Job: hold a rotatable draw nut against the back of a chuck's wedge, and pass the pull of 38 kN from one to the other. Depths are from the wedge face that the ring sits on.

- The wedge has a 114.2 mm seat with a skirt 14 mm long, and four M10 threads on a 93 mm circle, 14 mm deep.
- The nut has a flange 72 mm across and 7 mm thick at the front, and a 66 mm barrel behind it. It must turn, with slight end play.
- Midway between the threads, four jaw hooks 34 mm wide dip in to 9 mm depth. Their inner faces are 38.3 mm from the axis at the front and 40.3 mm at the tips.
- The ring's back meets a fixed stop at 19 mm depth.
- The nut's barrel has notches 0.8 mm deep for a 4 mm ball, centred 10.5 mm deep; the ring must house the ball and what presses it.

Annual need: 400.

The ring bends between its screws and the nut's flange at each clamping. It is turned from 42CrMo4 bar, quenched and tempered to 30 HRC beforehand, so it needs no heat treatment after drilling.

A 72.5 mm recess, 7.2 mm deep, gives the flange 0.2 mm end play and leaves 11.8 mm of steel behind it. Counterbores 10.5 mm deep sink the M10 heads below the stop face and keep 8.5 mm under them. Each screw carries 9.5 kN of the pull, or 164 MPa.

The hooks need notches 36 mm wide. For the first 6 mm they open straight into the recess. Below that, down to 9.5 mm, their inner corners are rounded to 4.5 mm, which still clears the hooks because they lean outward.

Between a notch and a screw, a radial hole takes ball, spring and an M5 set screw. The wedge's skirt covers its outer end, so the screw cannot back out.

The model, in CadQuery:

```python
"""Retaining ring."""

from math import cos, radians, sin
import cadquery as cq

PITCH = {4: 0.7, 5: 0.8, 6: 1, 8: 1.25, 10: 1.5, 12: 1.75, 60: 2}  # ISO 261
JAWS = (0, 90, 180, 270)
BETWEEN = 45
BACK_EDGE = 1
RING_CIRCLE = 93
RING_D, RING_T, RING_BORE = 114, 19, 66.2
RING_CLEAR, RING_SINK_D, RING_SINK_H = 11, 17, 10.5
FLANGE_ROOM_D, FLANGE_ROOM_H, NOTCH_W, NOTCH_H = 72.5, 7.2, 36, 6
TIP_ROOM_X, TIP_ROOM_H, TIP_ROOM_R = 37.5, 9.5, 4.5
DETENT_ANGLE = 29
DETENT_Z = -10.5
DETENT_TAP = 5
DETENT_DEPTH = 7.5


def circle(d, start=BETWEEN, count=4):
    """Evenly spaced (x, y) on a circle."""
    angles = [radians(start + 360 * i / count) for i in range(count)]
    return [(d / 2 * cos(a), d / 2 * sin(a)) for a in angles]


RING_SCREWS = circle(RING_CIRCLE)


def core(size):
    """The tap drill."""
    return round(size - PITCH[size], 1)


ring = (
    cq.Workplane("XY")
    .circle(RING_D / 2)
    .extrude(-RING_T)
    .edges("%CIRCLE")
    .chamfer(BACK_EDGE)
    .faces(">Z")
    .workplane(origin=(0, 0, 0))
    .cboreHole(RING_BORE, FLANGE_ROOM_D, FLANGE_ROOM_H)
)

# room for the hooks, and deeper for their tips
notches = (
    cq.Workplane("XY")
    .polarArray(RING_D / 2, 0, 360, len(JAWS))
    .rect(RING_D / 2, NOTCH_W)
    .extrude(-NOTCH_H)
)
tip_rooms = (
    cq.Workplane("XY")
    .polarArray(TIP_ROOM_X + RING_D / 4, 0, 360, len(JAWS))
    .rect(RING_D / 2, NOTCH_W)
    .extrude(-TIP_ROOM_H)
    .edges("|Z")
    .fillet(TIP_ROOM_R)
)
ring = ring.cut(notches).cut(tip_rooms)

ring = (
    ring.faces("<Z")
    .workplane(origin=(0, 0, 0))
    .pushPoints(RING_SCREWS)
    .cboreHole(RING_CLEAR, RING_SINK_D, RING_SINK_H)
)

detent_drill = (
    cq.Workplane("YZ", origin=(RING_D / 4, 0, DETENT_Z))
    .circle(core(DETENT_TAP) / 2)
    .extrude(RING_D / 2)
)
detent_thread = (
    cq.Workplane("YZ", origin=(RING_D / 2 - DETENT_DEPTH, 0, DETENT_Z))
    .circle(DETENT_TAP / 2)
    .extrude(2 * DETENT_DEPTH)
)
for tool in (detent_drill, detent_thread):
    ring = ring.cut(tool.rotate((0, 0, 0), (0, 0, 1), DETENT_ANGLE))

result = ring
```
